- Front plate of a slim rail meter, holding its window, button and pulse lamp. One per meter, 100,000 a year.
- Datum: d from the meter's back, h from mid-height, x from the middle.
- It slides in sideways between case sides 15.6 apart, onto two case lips whose edges are at h = ±20.2. The lips are 1.2 thick with fronts at d = 62.5, and have 0.5 degrees of draft. Behind d = 61.8 the case side at x > 0 is 0.4 thicker, with its inner face at x = 7.4; the hooks must clear it. It must not rattle.
- Front face d = 64.5, ends h = ±22.5.
- Clear window 13.4 x 31 x 1, centred at h = 2.75, its back at d = 62.4 on ledges of the case sides. The display behind shows 8 x 28.
- Button at x = 2.3, h = -16.3: cap 4.3 square, flange 6.3 x 4.3, which needs 0.15 of forward float from d = 63.
- Light pipe 1.5 across at x = -3.7, h = -16.3.
- Thumb push 50 N; flame-resistant; two mould slides at most.

The plate goes on sideways, so hooks along its top and bottom edges can reach right behind the case's lips. Two mould slides form them. Their grooves have clearance, and four crush ribs, 0.6 mm wide, bite 0.1 into the lips' thickness to stop rattle despite the draft.

PC V0 meets the flame demand. The face is 1.5 mm thick. The window lies in a pocket that enters the face by 0.4 and leaves 1.1 in front. Skirts beside the window stand on the same ledges, so a thumb's push passes into the case sides.

The openings are 8.6 x 28.5 for the display, 4.6 square for the button and 1.7 for the light pipe. A recess 0.15 deep gives the button's flange its float.

The model, in CadQuery:

```python
"""Bezel."""

from math import radians, tan
import cadquery as cq

WIDTH, TOP = 18, 50
NOSE_D, NOSE_H = 64.5, 22.5
CHAMFER = 1.5
SIDE = 1.2
WALL = 1.2
RIB = 1
FLOOR = 1.6
DRAFT = 0.5
PLAY = 0.2
LOOSE = 0.3
SEAM = WIDTH - SIDE
INNER_W = WIDTH - 2 * (FLOOR + PLAY)
LEAN = (SEAM - FLOOR) * tan(radians(DRAFT))
WINDOW_H, OPENING = 2.75, (8.6, 28.5)
BUTTON_AT = (2.3, -16.3)
BUTTON = 4.3
BUTTON_R = 0.6
LAMP_AT, LAMP_D = (-3.7, BUTTON_AT[1]), 1.7
BEZEL_T, BEZEL_SEAT, NOSE_LIP = 1.5, 62.5, 20.2
CRUSH, CRUSH_W, CRUSH_PITCH = 0.1, 0.6, 10  # ribs by which the bezel grips the nose's lips
BUTTON_FLANGE = 6.3
BUTTON_FLOAT = 0.15
PANE = (13.4, 31)
PANE_T = 1
REVEAL = 1.1
BEZEL_BACK, BEZEL_W = NOSE_D - BEZEL_T, WIDTH - 2 * SIDE
PANE_AT = NOSE_D - REVEAL - PANE_T
ON = (True, True, False)


def lip_grooves(play):
    """The room that the drafted lips of the nose take in the bezel"""
    y0, z0 = NOSE_LIP - LEAN - play / 2, BEZEL_SEAT - WALL - LEAN - play
    w, h = TOP - y0, BEZEL_SEAT - z0
    narrowing = 2 * BEZEL_W * tan(radians(DRAFT))
    groove = (
        cq.Workplane("YZ", origin=(-BEZEL_W / 2, y0 + w / 2, z0 + h / 2))
        .rect(w - narrowing, h - narrowing)
        .workplane(offset=BEZEL_W)
        .rect(w, h)
        .loft(ruled=True)
    )
    return groove.union(groove.mirror("XZ"))


neck, hook = NOSE_LIP - LOOSE, BEZEL_SEAT - WALL - LOOSE
loose, tight = lip_grooves(PLAY), lip_grooves(-CRUSH)

bezel = (
    cq.Workplane("XY", origin=(0, 0, BEZEL_SEAT - PLAY))
    .box(BEZEL_W, 2 * NOSE_H, NOSE_D - BEZEL_SEAT + PLAY, centered=ON)
    .edges("|X and >Z")
    .chamfer(CHAMFER)
)
bezel = bezel.cut(
    cq.Workplane("XY", origin=(0, 0, hook)).box(BEZEL_W, 2 * (neck - RIB), BEZEL_BACK - hook, centered=ON)
)

# hooks behind the lips of the nose
hooks = (
    cq.Workplane("XY", origin=(0, 0, hook - RIB))
    .pushPoints([(0, neck), (0, -neck)])
    .rect(INNER_W, 2 * RIB)
    .extrude(BEZEL_SEAT - hook + RIB)
)
bezel = bezel.union(hooks).cut(loose)

# crush ribs
ribs = (
    cq.Workplane("XY", origin=(0, 0, hook - RIB))
    .rarray(CRUSH_PITCH, 2 * neck, 2, 2)
    .rect(CRUSH_W, 2 * RIB)
    .extrude(BEZEL_SEAT - hook + RIB)
)
bezel = bezel.union(ribs).cut(tight)

window = cq.Workplane("XY", origin=(0, WINDOW_H, BEZEL_BACK)).rect(*OPENING).extrude(BEZEL_T)
button = (
    cq.Workplane("XY", origin=(*BUTTON_AT, BEZEL_BACK))
    .rect(BUTTON + LOOSE, BUTTON + LOOSE)
    .extrude(BEZEL_T)
    .edges("|Z")
    .fillet(BUTTON_R + LOOSE / 2)
)
lamp = cq.Workplane("XY", origin=(*LAMP_AT, BEZEL_BACK)).circle(LAMP_D / 2).extrude(BEZEL_T)
bezel = bezel.cut(window).cut(button).cut(lamp)

# seat of the window, between skirts that stand on the sills
seat = cq.Workplane("XY", origin=(0, WINDOW_H, PANE_AT))
bezel = bezel.union(seat.box(BEZEL_W, PANE[1], BEZEL_BACK - PANE_AT, centered=ON))
bezel = bezel.cut(seat.box(PANE[0] + PLAY, PANE[1] + 2 * PLAY, PANE_T, centered=ON, combine=False))

# room over the flange for the tolerances under it
bezel = bezel.cut(
    cq.Workplane("XY", origin=(*BUTTON_AT, BEZEL_BACK)).box(
        BUTTON_FLANGE + 2 * LOOSE, BUTTON + 2 * LOOSE, BUTTON_FLOAT, centered=ON
    )
)

result = bezel
```
